For flying from grass, a 139 g toy quadcopter gets a landing skid on each side. A parent fits it with a cross-head screwdriver, straight from below; 400,000 a year.

Measure from the seat's roof, downward, with lengths along the aircraft from its middle, in mm. The body has two sockets a side, centred at ±39.5. Each is 17.2 long and 4.45 wide at the roof, with round ends, and about 5 deep. Each roof has a 3.2 hole at ±33.3 and takes a 1.7 x 6 screw at ±39, 0.4 inboard of the socket's middle. The screw needs 4 of thread above the roof.

The belly lies 14.6 below the roof and must stand 50 clear of the ground. The soles should stand at least 30 outboard of the sockets, for a steady stance. In a flat drop of 0.2 m each of the four legs has to absorb 0.07 J and spring back.

Absorbing a drop asks for long, springy legs, and PP gives them cheaply. The soles are 76 mm below the seat, which lifts the belly 61 mm, and each leg bows outward by 39 mm so that a landing bends it.

Leg thickness follows the bending moment, from 4.4 mm at the foot to 2.1 near the ground, so the whole length works as a spring. I estimate 10.5 N and 13 mm of give for 0.07 J. At the hardest-worked place, 28 mm down, that is 10.5 x 29 / 11 mm³, about 28 MPa. This is close to PP's yield and has to be tested.

Each foot is a tenon, 17 x 4.4 mm, that fills its socket, so the walls take the moment and the screw only retains it. A peg locates it. A pocket in the leg takes the screw's head and lets a straight driver reach it. A thin arched runner joins the two legs, and the lower edges of two upright pads form the soles.

The model, in FreeCAD:

```python
"""Skid, as it hangs: x along the aircraft from its middle, y down from the seat's roof, z outward from the middle of the sockets."""

import math
import FreeCAD as App
import Part
from FreeCAD import Vector

DRAFT = 1
BIG_CLEAR = 2
SKID_DROP, SKID_BOW, SKID_BEND = 76, 39, (8, 69)
LEG_ROWS = [(0, 31, 48, 4.4), (2.5, 31.5, 48, 4.4), (5, 32.5, 48, 4.4), (8, 34.4, 48, 4.4), (11, 36.5, 48, 4.3), (19, 40, 47.8, 4.2), (28, 41, 47.5, 3.9), (38, 40.5, 47, 3.4), (48, 39.5, 46.3, 2.7), (58, 38.2, 45.4, 2.2), (66, 37, 44.6, 2.1), (73, 36.5, 44, 2.1)]
RUNNER_WIDE, RUNNER_THICK, RUNNER_ARCH, PAD_LONG, PAD_THICK = 6, 1.7, 2.5, 18, 2.3
PEG_AT, PEG_D, PEG_LONG, FOOT_SCREW, FOOT_THICK, FOOT_HOLE_Z = 33.3, 3, 6, 39, 2, -0.4
FOOT_POCKETS = [(34.9, 2.4, 3.4, 0.6), (FOOT_SCREW, 3.5, 16, 1.3), (44.2, 3.4, 4, 0.6)]  # x, width, length, height of the floor


def tan(degrees):
    return math.tan(math.radians(degrees))


def peg(d, free, root, draft=DRAFT):
    """A drafted round boss or core pin on the z axis, d across at its free end."""
    wide = d + 2 * abs(root - free) * tan(draft)
    return Part.makeCone(wide / 2, d / 2, abs(root - free), Vector(0, 0, root), Vector(0, 0, free - root))


def rod(d, z0, z1):
    return Part.makeCylinder(d / 2, z1 - z0, Vector(0, 0, z0))


def rib(long, wide, free, root, draft=DRAFT):
    """A drafted rib or blade of steel about the z axis, long by wide at its free end, which is above its root."""
    grow = 2 * abs(root - free) * tan(draft)
    x, y = (long + grow) / 2, (wide + grow) / 2
    blade = Part.makeWedge(-x, root, -y, -wide / 2, -long / 2, x, free, y, wide / 2, long / 2)
    # a wedge narrows along y: stand it up along z
    blade.rotate(Vector(0, 0, 0), Vector(1, 0, 0), 90)
    return blade


def climb(at, run):
    """How much of an S-curve's height is gained at a place on its run, and its slope there for each millimetre of height."""
    t = min(max((at - run[0]) / (run[1] - run[0]), 0), 1)
    return t * t * (3 - 2 * t), 6 * t * (1 - t) / (run[1] - run[0])


def slot(x0, x1, y, z, high):
    """The outline of a round-ended slot from x0 to x1, upright at y, with its middle at height z."""
    r = high / 2
    a, b = Vector(x0 + r, y, z - r), Vector(x1 - r, y, z - r)
    c, d = Vector(x1 - r, y, z + r), Vector(x0 + r, y, z + r)
    return Part.Wire([
        Part.LineSegment(a, b).toShape(),
        Part.Arc(b, Vector(x1, y, z), c).toShape(),
        Part.LineSegment(c, d).toShape(),
        Part.Arc(d, Vector(x0, y, z), a).toShape(),
    ])


outer, sole = LEG_ROWS[-1][2], SKID_DROP

sections = []
for y, x0, x1, thick in LEG_ROWS:
    rise, slope = (SKID_BOW * share for share in climb(y, SKID_BEND))
    sections.append(slot(x0, x1, y, rise, thick * math.hypot(1, slope)))
skid = Part.makeLoft(sections, True, False, False, 8)

pin = peg(PEG_D - 0.1, PEG_LONG, 0)
pin.Placement = App.Placement(Vector(PEG_AT, 0, 0), App.Rotation(Vector(1, 0, 0), 90)) * pin.Placement
skid = skid.fuse(pin)

for x, wide, long, floor in FOOT_POCKETS:  # the middle one takes the screw's head and lets a straight driver reach it
    skid = skid.cut(rib(wide, long, floor, -4).translated(Vector(x, FOOT_THICK + long / 2, 0)))

hole = rod(BIG_CLEAR, 0, FOOT_THICK)
hole.Placement = App.Placement(Vector(FOOT_SCREW, 0, FOOT_HOLE_Z), App.Rotation(Vector(1, 0, 0), -90)) * hole.Placement
skid = skid.cut(hole)

pad = Part.makeBox(PAD_LONG, 5, PAD_THICK, Vector(outer + 0.3 - PAD_LONG, sole - 5, SKID_BOW - PAD_THICK / 2))
pad = pad.makeFillet(2, [e for e in pad.Edges if e.BoundBox.ZLength > PAD_THICK / 2])
skid = skid.fuse(pad)

other = skid.mirror(Vector(0, 0, 0), Vector(1, 0, 0))

# the runner is an ellipse turned about the middle of its arch
reach = outer - 4
radius = (reach ** 2 + RUNNER_ARCH ** 2) / (2 * RUNNER_ARCH)
start = Vector(-reach, sole - 4.5, SKID_BOW)
hub = Vector(0, sole - 4.5 - RUNNER_ARCH + radius, SKID_BOW)
across = (start - hub).normalize()
ellipse = Part.Ellipse(start + across * (RUNNER_WIDE / 2), start + Vector(0, 0, RUNNER_THICK / 2), start)
profile = Part.Face(Part.Wire([ellipse.toShape()]))
runner = profile.revolve(hub, Vector(0, 0, 1), math.degrees(2 * math.asin(reach / radius)))

result = skid.multiFuse([other, runner]).removeSplitter()
Part.show(result)
```
